Floor of a diffusion pump's boiler: it holds 0.15 L of silicone oil at 230 °C and locates the jets. Heights are from its underside.

- Barrel: bored 116.5 mm, with a shoulder at 7 mm; 114.65 mm bore above.
- Heater: 104 mm across, flat against the underside, on a central M8 stud.
- Three concentric chimneys stand at 7 mm. Their foot bores are 104.96, 59.5 and 30.93 mm. Each must drop on easily, stay centred within 0.3 mm, and remain so if it lifts 1.7 mm.
- Tie rod: 7.94 mm, shoulder seated at 17 mm, with an M5 end 7.5 mm long whose first 2 mm is unthreaded.
- Index pin: 5 x 10 mm, 52.5 mm off centre, standing 6 mm above the chimneys' seat.
- Vacuum above, 1 bar below; no leak path through the plate.
- 200 a year.

Vacuum above and a heater below call for a solid plate with only blind holes. It is 304, 116.3 mm across with a 7 mm floor. Bending stress under 1 bar is about 1.24 x 0.1 x (57.3/7)² = 8 MPa.

The disc is turned flat underneath for heater contact, then the floor is milled out between three ring ribs. Each rib is 0.6 mm smaller than its chimney's bore and 6 mm high. The upper 3.5 mm is coned at 45° as a lead-in. The straight 2.5 mm below still holds a chimney that has lifted 1.7 mm.

The tie rod's hole is drilled 10.5 mm deep, which would break through the floor. A central boss, 11 mm across and 17 mm high overall, leaves 6.5 mm under it. A 6 mm relief at its mouth lets the rod's shoulder seat.

The pin hole goes 4 mm into the floor and leaves 3 mm. A 9.5 mm spot clears the outer rib around it.

The model, in CadQuery:

```python
"""Boiler plate."""

import cadquery as cq

SEAT_PLAY = 0.2
FLOOR_T = 7
BOILER_H = 17
ROD_BOSS_D = 11
SKIRT_BORE = 116.5  # the barrel is bored up to a shoulder that sets the boiler plate level
BOILER_D = SKIRT_BORE - SEAT_PLAY
RIB_W, RIB_H, RIB_LEAD, RIB_PLAY = 4.2, 6, 3.5, 0.6  # a ring rib with a coned lead-in centres each chimney
# foot_d, wall
OUTER = (108, 1.52)
MIDDLE = (63.5, 2)
INNER = (34.925, 2)
STAGES = (OUTER, MIDDLE, INNER)
PIN_D = 5
PIN_X = -52.5
PIN_IN = 4
PIN_SPOT = 9.525
ROD_THREAD = 5
ROD_RUN_OUT = 2
ROD_CORE, ROD_RELIEF, ROD_TAP_DEPTH, ROD_DRILL_DEPTH = 4.2, 6, 9, 10.5


def rib_r(stage):
    foot_d, wall = stage
    return (foot_d - RIB_PLAY) / 2 - wall


def rib(stage):
    r = rib_r(stage)
    return (
        cq.Workplane("XZ")
        .polyline([
            (r - RIB_W, FLOOR_T),
            (r, FLOOR_T),
            (r, FLOOR_T + RIB_H - RIB_LEAD),
            (r - RIB_LEAD, FLOOR_T + RIB_H),
            (r - RIB_W, FLOOR_T + RIB_H),
        ])
        .close()
        .revolve(360, (0, 0), (0, 1))
    )


plate = (
    cq.Workplane("XY")
    .circle(BOILER_D / 2)
    .extrude(FLOOR_T)
    .union(cq.Workplane("XY").circle(ROD_BOSS_D / 2).extrude(BOILER_H))
)
for stage in STAGES:
    plate = plate.union(rib(stage))

plate = (
    plate.copyWorkplane(cq.Workplane("XY", origin=(0, 0, BOILER_H)))
    .pushPoints([(0, 0)])
    .cboreHole(ROD_CORE, ROD_THREAD, ROD_TAP_DEPTH, ROD_DRILL_DEPTH)
    .pushPoints([(0, 0)])
    .hole(ROD_RELIEF, ROD_RUN_OUT)
    .copyWorkplane(cq.Workplane("XY", origin=(0, 0, FLOOR_T + RIB_H)))
    .pushPoints([(PIN_X, 0)])
    .cboreHole(PIN_D, PIN_SPOT, RIB_H, RIB_H + PIN_IN)
)

result = plate
```
